A patrol robot has a rubber safety edge across each end. This part holds the edge on a flat aluminium bar, 700 mm long and 38 mm high.

What it must suit, from the middle of the edge:
- The edge is 704 mm long and needs support over its full length. Its T-shaped foot is 5.1 mm thick and grips in a channel 22 mm high; the neck is 12.6 mm.
- The edge's 4 mm lead leaves backward at the middle.
- The bar has M4 threads at ±110 and ±320 mm, on the edge's centre line.
- Nothing may stand up under the rubber foot.
- A collision presses up to 1,100 N through the edge near one end. The bar behind takes the bending.
- A worn edge must be replaceable without taking the bar off.

Forty are needed a year, for dusty halls at up to 60 °C.

The rubber foot calls for a C-shaped channel, and that is a stock section for such edges. I saw it from 6063-T6 to 704 mm; a special die for 40 pieces a year would make no sense.

The section is 26 mm high and 11 mm deep, with 2 mm lips. Inside, 22 × 5.5 mm takes the foot, and the 13 mm mouth passes the neck. The soft foot is pressed in, and pulled out again, through the mouth, while the rail stays on.

The back is thicker than the lips, at 3.5 mm. An M4 countersunk head needs 2.5 mm, so it sinks flush and still has 1 mm of metal under it. The countersinks are 9 mm across and can be cut through the mouth. An 8 mm hole in the middle passes the lead. The sawn ends are broken by 0.3 mm, since hands meet them.

The part in OpenSCAD (millimetres):

```openscad
// Bumper rail.

$fn = 96;
eps = 0.01;

SCREW_D = 4;
CLEAR = 4.5;
COUNTERSINK = 2.24;  // ISO 10642 heads, in thread diameters
EDGE_BREAK = 0.3;  // on the cut edges that a hand meets
EDGE_L = 704;
RAIL_H = 26;
RAIL_D = 11;
RAIL_WALL = 2;
RAIL_BACK = 3.5;
RAIL_MOUTH = 13;
RAIL_XS = [-320, -110, 110, 320];

RAIL_LEAD_D = 8;
RAIL_ROUND = 0.5;
RAIL_HALF = [
    [0, RAIL_H / 2],
    [RAIL_D, RAIL_H / 2],
    [RAIL_D, RAIL_MOUTH / 2],
    [RAIL_D - RAIL_WALL, RAIL_MOUTH / 2],
    [RAIL_D - RAIL_WALL, RAIL_H / 2 - RAIL_WALL],
    [RAIL_BACK, RAIL_H / 2 - RAIL_WALL]
];
RAIL_SECTION = concat(
    RAIL_HALF,
    [for (i = [len(RAIL_HALF) - 1 : -1 : 0]) [RAIL_HALF[i][0], -RAIL_HALF[i][1]]]
);

function unit(v) = v / norm(v);

// The square-cornered outline, run clockwise, with its corners rounded by r and its sides moved in by inset.
function outline(points, r, inset = 0, steps = $fn / 4) = [
    for (i = [0 : len(points) - 1])
        let (
            n = len(points),
            p = points[i],
            a = unit(points[(i + n - 1) % n] - p),
            b = unit(points[(i + 1) % n] - p),
            centre = p + r * (a + b),
            radius = r - inset * cross(a, b)  // smaller on outer corners, larger on inner ones
        )
        for (k = [0 : steps])
            let (t = 90 * k / steps)
            centre - radius * (b * cos(t) + a * sin(t))
];

// A bar along x of that outline, chamfered all round both ends.
module bar(points, r, length, chamfer) {
    full = outline(points, r);
    small = outline(points, r, chamfer);
    n = len(full);
    rings = [
        [-length / 2, small],
        [-length / 2 + chamfer, full],
        [length / 2 - chamfer, full],
        [length / 2, small]
    ];
    polyhedron(
        points = [for (ring = rings) for (p = ring[1]) [ring[0], p[0], p[1]]],
        faces = concat(
            [[for (i = [n - 1 : -1 : 0]) i]],
            [for (k = [0 : 2]) for (i = [0 : n - 1])
                let (j = (i + 1) % n)
                each [
                    [(k + 1) * n + j, (k + 1) * n + i, k * n + i],
                    [(k + 1) * n + j, k * n + i, k * n + j]
                ]],
            [[for (i = [0 : n - 1]) 3 * n + i]]
        ),
        convexity = 6
    );
}

// Cuts down from the inner face of the rail's back.
module on_back(x) {
    translate([x, RAIL_BACK, 0]) rotate([-90, 0, 0]) children();
}

module hole(d, depth) {
    translate([0, 0, -depth - eps]) cylinder(h = depth + 2 * eps, d = d);
}

// Seat for an ISO 10642 head.
module countersunk(d, clear, depth) {
    sink = 0.62 * d;
    slope = (COUNTERSINK - 1) * d / 2 / sink;
    hole(clear, depth);
    translate([0, 0, -sink])
        cylinder(h = sink + eps, r1 = d / 2, r2 = COUNTERSINK * d / 2 + eps * slope);
}

difference() {
    bar(RAIL_SECTION, RAIL_ROUND, EDGE_L, EDGE_BREAK);
    for (x = RAIL_XS)
        on_back(x) countersunk(SCREW_D, CLEAR, RAIL_BACK);
    on_back(0) hole(RAIL_LEAD_D, RAIL_BACK);
}
```
